The fixed part of an airplane's outrunner motor carries stator and rotor while an 8 mm tail boom passes right through it; it takes 8 N of forward thrust, 0.14 N m of torque and up to 5.6 N m of bending when the tail hits the ground. From its mounting face on a 2 mm firewall, which has an 11.1 mm hole and M2.5 nuts 17.3 mm to each side, the stator (bore 11.54 mm, 6 mm long) starts 7.5 mm back, two 10 x 15 x 4 mm bearings start at 17.5 and 29.5 mm, and the parts that preload them end at 42.9 mm, where a DIN 471 10 x 1 ring must hold them. The rotor is 28.6 mm across, with two propeller forks 12 mm wide that reach 19.5 mm from the axis, and hides the mounting face from behind, three 1.8 mm leads go forward 9.6 mm below the axis, and cooling air must reach the stator's front; 3,000 are made a year.

The boom and the bearings leave a tube of 8.1 mm bore and 9.98 mm outside, a wall of only 0.94 mm. I therefore turn it from 7075-T6. At the clip's groove, 9.6 mm across, the full 5.6 N m would mean 5600 / 42.8 mm³ = 131 MPa, well below yield.

The spigot steps up towards the front. Its 11.5 mm stator seat ends in a shoulder at 17.5 mm that takes the thrust from the front bearing, and a 13 mm shoulder stops the stator. An 11 mm pilot centres it all on the firewall.

The 2.5 mm flange is milled down to a hub, two ears and a lug for the leads, so that air reaches the stator between them. The ears put the screws 17.3 mm out, where a 4.5 mm head clears the rotor's 28.6 mm body by 0.75 mm and a key reaches it from behind, once the rotor is turned so that its forks stand upright.

CAD program (CadQuery, mm):

```python
"""Motor base. The fixed flange and the hollow spigot that the boom passes through. z runs aft from the mounting face, and y points down."""

import math
import cadquery as cq

M25_CLEAR = 2.9
LEAD_IN = 0.3
BOOM = (8, 6)
MOTOR_D, FLANGE, PILOT_D, PILOT = 28.6, 2.5, 11, 1.5
EAR_X = 17.3
EAR_D = 6.4
BASE_HUB_D = 15
LEAD_HOLE_D, LEAD_HOLE_R, LEAD_LUG_D = 5, 9.6, 7.4
STATOR_Z = 7.5
STATOR_SEAT = 11.5
STATOR_SHOULDER = 13
BEARING, BEARING_ZS = (10, 15, 4), (17.5, 29.5)  # 6700ZZ
SLIDE = 0.02
CLIP_Z, CLIP_GROOVE, SPIGOT_END = 42.8, (9.6, 1.1), 45.5  # DIN 471 10 x 1

MOTOR_SCREWS = [(EAR_X, 0), (-EAR_X, 0)]
BASE_BORE, SPIGOT_R, FLANGE_R = BOOM[0] + 0.1, (BEARING[0] - SLIDE) / 2, EAR_X + EAR_D / 2 + 0.2
BASE_REAR = [(SPIGOT_R - LEAD_IN, SPIGOT_END), (SPIGOT_R, SPIGOT_END - LEAD_IN), (SPIGOT_R, BEARING_ZS[0]), (STATOR_SEAT / 2 - 0.2, BEARING_ZS[0]), (STATOR_SEAT / 2, BEARING_ZS[0] - LEAD_IN), (STATOR_SEAT / 2, STATOR_Z),
             (STATOR_SHOULDER / 2, STATOR_Z), (STATOR_SHOULDER / 2, FLANGE), (FLANGE_R, FLANGE)]
BASE_FRONT = [(PILOT_D / 2 - LEAD_IN, -PILOT), (PILOT_D / 2, LEAD_IN - PILOT), (PILOT_D / 2, 0), (FLANGE_R, 0)]
FLANGE_BLEND = 2.2


def flange_outline():
    """A hub with two ears and a lug for the leads; the stator's face stays open to the air."""
    hub = cq.Workplane("XY").circle(BASE_HUB_D / 2).extrude(SPIGOT_END, both=True)
    ears = cq.Workplane("XY").slot2D(2 * EAR_X + EAR_D, EAR_D).extrude(SPIGOT_END, both=True)
    lug = (
        cq.Workplane("XY")
        .center(0, LEAD_HOLE_R / 2)
        .slot2D(LEAD_HOLE_R + LEAD_LUG_D, LEAD_LUG_D, 90)
        .extrude(SPIGOT_END, both=True)
    )
    return (
        hub.union(ears)
        .union(lug)
        .edges("|Z")
        .filter(lambda e: abs(math.hypot(e.Center().x, e.Center().y) - BASE_HUB_D / 2) < 1e-3)
        .fillet(FLANGE_BLEND)
    )


bore = BASE_BORE / 2
base = (
    cq.Workplane("XZ")
    .polyline([*BASE_REAR, *BASE_FRONT[::-1], (bore, -PILOT), (bore, SPIGOT_END - LEAD_IN), (bore + LEAD_IN, SPIGOT_END)])
    .close()
    .revolve(360, (0, 0, 0), (0, 1, 0))
)
clip_groove = (
    cq.Workplane("XY", origin=(0, 0, CLIP_Z))
    .circle(MOTOR_D / 2)
    .circle(CLIP_GROOVE[0] / 2)
    .extrude(CLIP_GROOVE[1])
)
screw_holes = cq.Workplane("XY").pushPoints(MOTOR_SCREWS).circle(M25_CLEAR / 2).extrude(FLANGE)
lead_hole = cq.Workplane("XY").center(0, LEAD_HOLE_R).circle(LEAD_HOLE_D / 2).extrude(FLANGE)

result = base.cut(clip_groove).intersect(flange_outline()).cut(screw_holes).cut(lead_hole)
```
